Design the fitting that joins a carbon fibre strut tube to the stud of its upper ball joint. Measure from the stud's shoulder, toward the tube.

- Stud: M36×2, 62 mm long, with a 67 mm collar that is drawn against the fitting with 120 kN (650 N m). The fitting must be held while this is done.
- Tube: 82.5 mm outside, 66.5 mm inside. It may begin wherever suits the fitting.
- A rubber boot's neck, 24 mm wide with an 80.5 mm bore, is clamped from 178 to 202 mm. It must not creep along.
- An 8 mm nylon tube passes through the middle, and oil returns round it at 0.4 L/min and 3 bar.
- Load: 62 kN push and pull, reversing up to 100 times a second.
- The strut is shaken, so mass counts.
- 48 a year.

Mass and a highly loaded thread point to 7075-T6, turned from bar and anodised.

The body keeps the tube's 82.5 mm and is 204 mm long, so the boot's neck lies in a groove turned in metal and the carbon tube needs no cut. The groove is 1 mm deep, with a shoulder at each end.

A plug 90 mm long enters the tube with a 0.2 mm bond gap all round. The bond area is 2π × 33.15 × 90 = 18,700 mm², so 62 kN puts 3.3 MPa on the epoxy on average. The plug is also the thinnest metal: 2,940 mm² round a 25 mm bore, at 21 MPa.

The thread runs 66 mm deep and takes the whole stud. Under the collar the 120 kN spreads over about 2,100 mm², 57 MPa. Two flats, 70 mm apart and 13 mm long, take the spanner. The 25 mm bore leaves the oil ample room round the nylon tube.

The part in CadQuery (millimetres):

```python
"""Upper strut end."""

import cadquery as cq

STUD_THREAD = 62
STUD_SIZE = 36
STUD_PITCH = 2
TUBE_R, TUBE_BORE_R = 41.25, 33.25
END_PLUG, BOND = 90, 0.2
UPPER_END = 204
END_FLAT, END_FLAT_LENGTH, END_BORE = 35, 13, 25
NECK_BORE_R, NECK_LENGTH = TUBE_R - 1, 24  # a boot's neck lies in a groove


def strut_end(length):
    plug, end, thread = TUBE_BORE_R - BOND, length + END_PLUG, STUD_THREAD + 4
    stud_r, drill_r = STUD_SIZE / 2, (STUD_SIZE - STUD_PITCH) / 2
    depth = thread + 2.5 * STUD_PITCH
    outside = [
        (TUBE_R - 3, 0),
        (TUBE_R, 3),
        (TUBE_R, length - NECK_LENGTH - 7),
        (NECK_BORE_R, length - NECK_LENGTH - 7),
        (NECK_BORE_R, length - 2),
        (TUBE_R, length - 2),
        (TUBE_R, length - 0.5),
        (TUBE_R - 0.5, length),
        (plug, length),
        (plug, end - 1.5),
        (plug - 1.5, end),
    ]
    inside = [
        (stud_r + 1.5, 0),
        (stud_r, 1.5),
        (stud_r, thread),
        (drill_r, thread),
        (drill_r, depth),
        (END_BORE / 2, depth),
        (END_BORE / 2, end),
    ]
    return (
        cq.Workplane("XZ")
        .polyline(outside + inside[::-1])
        .close()
        .revolve(360, (0, 0, 0), (0, 1, 0))
    )


length = UPPER_END

flats = (
    cq.Workplane("XY", origin=(0, 0, -1))
    .pushPoints([(END_FLAT + 10, 0), (-END_FLAT - 10, 0)])
    .rect(20, 3 * TUBE_R)
    .extrude(END_FLAT_LENGTH + 1)
)

result = strut_end(length).cut(flats)
```
